The left drive wheel of a robot vacuum sits on a swinging gear case. This part closes the case and takes its spring. Datum: pivot axis and case rim; x forward, depths outboard, in mm.

- Rim: radius 16 round the pivot, 19.6 round x −34.8 and −55.1; wall 1.8.
- 2.2 screws at x 12.4 and −75.1, and at x −45, 19.6 above and below.
- Gear pins ending at depth 1.4: 2 mm at x −14.5, 3 mm at −34.8. Gears end at −0.7.
- Axle bush 4 × 8 × 3 at x −55.1, depth 1 to 4, 55 N.
- Pivot hole 8.3 in a wall at depth 4.8 to 6.8.
- Spring, 0.8 wire, 11 N rearward, 33 from the pivot, 15° forward of upright, depth 1.
- At 30° drop: stop on an edge 10.8 behind and 24 above the pivot. Just before, 28 from the pivot, press a switch lever ending at −6.3; its case starts at −12.1.
- 100,000 yearly.

Pins, bush and pivot must stay in line under load, so one piece holds them all: a 2 mm plate moulded in glass-filled nylon.

Bosses hold the pins and stop 0.15 mm short of the gears. A 12 mm boss grips the bush, which rests on a shoulder. The pivot is a hollow journal 8 mm across.

A horn rises from the plate to the spring's eye. Where it leaves the case it is about 10.6 mm wide, and 11 N at 16 mm gives about 5 MPa. Its back edge is the stop at full drop.

A finger 8.5 mm long reaches inboard from the horn. It overlaps the lever's end by 2.2 mm and stays 3.6 mm short of the switch's case, so overtravel bends only the lever.

Four tapered pegs reach 3.2 mm into the case, along its wall. The gear pins need only the last 1.95 mm, so the cover is already centred when it meets them.

The model, in CadQuery:

```python
"""Left arm cover, about its pivot: x forward, y down, z outboard, the case's rim at z = 13.5.
It mirrors the right cover, which is drawn with y up. ARM_Y and WHEEL_WELL count from the robot's middle."""

import math
import cadquery as cq

DRAFT = 0.6  # degrees, on moulded walls
WALL = 2
SIDES = (1, -1)  # above, below
SMALL_CLEAR = 2.5
SMALL_BOSS = 4.4
SMALL = 12
LARGE = 46
FINE, COARSE = 0.5, 0.7  # modules
FINE_C, COARSE_C = (m * (SMALL + LARGE) / 2 for m in (FINE, COARSE))
PIN_FIT = 0.02
THIN_FIT = 0.05
LEAD_IN = 0.3
ARM = FINE_C + 2 * COARSE_C  # pivot to axle
ARM_Y = 125.5
ARM_NOSE = 16
ARM_TAIL = 19.6
ARM_DEEP = 13.5
BUSH_Z = 14.5
ARM_SCREWS = [(12.4, 0), (-45, 19.6), (-45, -19.6), (-ARM - 20, 0)]
ARM_PINS = [(-FINE_C, 2), (-FINE_C - COARSE_C, 3)]  # place, diameter
HORN_LEAN, HORN_R, HORN_ROOT, HORN_TIP, HORN_EYE, FINGER_R = 15, 33, 7, 3.5, 2.2, 28
WHEEL_WELL = (-40, 74, 101.5, 145.8)  # x0, x1, y0, y1


def polar(r, angle, at=(0, 0)):
    return at[0] + r * math.cos(math.radians(angle)), at[1] + r * math.sin(math.radians(angle))


def hull(*circles):
    """The outline that a band takes round circles (x, y, r), given anticlockwise, at the case's rim."""
    normals = []
    for (x0, y0, r0), (x1, y1, r1) in zip(circles, circles[1:] + circles[:1]):
        normals.append(math.degrees(math.atan2(y1 - y0, x1 - x0) - math.acos((r0 - r1) / math.hypot(x1 - x0, y1 - y0))))
    outline = cq.Workplane("XY", origin=(0, 0, ARM_DEEP))
    for k, (x, y, r) in enumerate(circles):
        start, end = normals[k - 1], normals[k]
        first, middle, last = (polar(r, start + f * ((end - start) % 360), (x, y)) for f in (0, 0.5, 1))
        outline = outline.lineTo(*first) if k else outline.moveTo(*first)
        outline = outline.threePointArc(middle, last)
    return outline.close()


def pegs(spots, d, z0, z1, draft=DRAFT):
    """Round bosses, d across at z0, that narrow toward z1."""
    high = abs(z1 - z0)
    tip = d / 2 - high * math.tan(math.radians(draft))
    peg = cq.Solid.makeCone(d / 2, tip, high, cq.Vector(0, 0, z0), cq.Vector(0, 0, math.copysign(1, z1 - z0)))
    return cq.Workplane("XY").pushPoints(spots).eachpoint(peg)


def rods(spots, d, z0, z1):
    return cq.Workplane("XY", origin=(0, 0, z0)).pushPoints(spots).circle(d / 2).extrude(z1 - z0)


def spun(profile):
    """Revolves a half section (r, z) about an upright axis."""
    return cq.Workplane("XZ").polyline(profile).close().revolve(360, (0, 0, 0), (0, 1, 0))


def bore(x, d, z0, z1):
    """Seat for what is pressed in, with a lead-in at the mouth z0."""
    section = [(0, z0), (d / 2 + LEAD_IN, z0), (d / 2, z0 + math.copysign(LEAD_IN, z1 - z0)), (d / 2, z1), (0, z1)]
    return spun(section).translate((x, 0, 0))


def dowels(circles, z0, way):
    """Tapered pegs that find a case's inner wall (x, y, r, angle) before its cover meets the gears' pins."""
    return pegs([polar(r - 1.55, angle, (x, y)) for x, y, r, angle in circles], 3, z0, z0 + way * 3.2, draft=8)


def arm_outline(inset=0.0):
    tail = [(x, 0, ARM_TAIL - inset) for x in (COARSE_C - ARM, -ARM)]
    return hull((0, 0, ARM_NOSE - inset), tail[0], tail[1], tail[0])


def make_right_arm_cover():
    top, horn, axle = ARM_DEEP + WALL, polar(HORN_R, 90 - HORN_LEAN), [(-ARM, 0)]
    shoulder = WHEEL_WELL[3] - WALL - 0.3 - ARM_Y
    journal = [
        (2.2, top),
        (5.5, top),
        (5.4, shoulder),
        (4, shoulder),
        (4, shoulder + 2.4),
        (3.6, shoulder + 2.8),
        (2.3, shoulder + 2.8),
    ]
    cover = (
        arm_outline(0.15)
        .extrude(WALL)
        .union(hull((0, 0, HORN_ROOT), (*horn, HORN_TIP)).extrude(WALL))
        .union(rods(ARM_SCREWS, SMALL_BOSS + 0.2, ARM_DEEP, top))
        .cut(rods(ARM_SCREWS, SMALL_CLEAR, ARM_DEEP, top))
        .cut(rods([horn], HORN_EYE, ARM_DEEP, top))
        .union(pegs([polar(FINGER_R, 90 - HORN_LEAN)], 3.1, ARM_DEEP, 5))  # works the lift switch
        .union(spun(journal))  # outboard journal
    )
    for x, d in ARM_PINS:
        cover = cover.union(rods([(x, 0)], d + 2.4, 12.95, top + 0.6)).cut(bore(x, d - PIN_FIT, 12.95, 15))
    return (
        cover.union(pegs(axle, 12, top, ARM_DEEP + 4))
        .union(rods(axle, 10, ARM_DEEP - 0.45, ARM_DEEP))
        .cut(rods(axle, 5.5, ARM_DEEP - 0.45, BUSH_Z))
        .cut(bore(-ARM, 8 - THIN_FIT, ARM_DEEP + 4, BUSH_Z))  # seat of the bush
        .union(
            dowels(
                [(0, 0, ARM_NOSE - 1.8, s * 60) for s in SIDES] + [(-ARM, 0, ARM_TAIL - 1.8, s * 125) for s in SIDES],
                ARM_DEEP,
                -1,
            )
        )
    )


result = make_right_arm_cover().mirror("XZ")
```
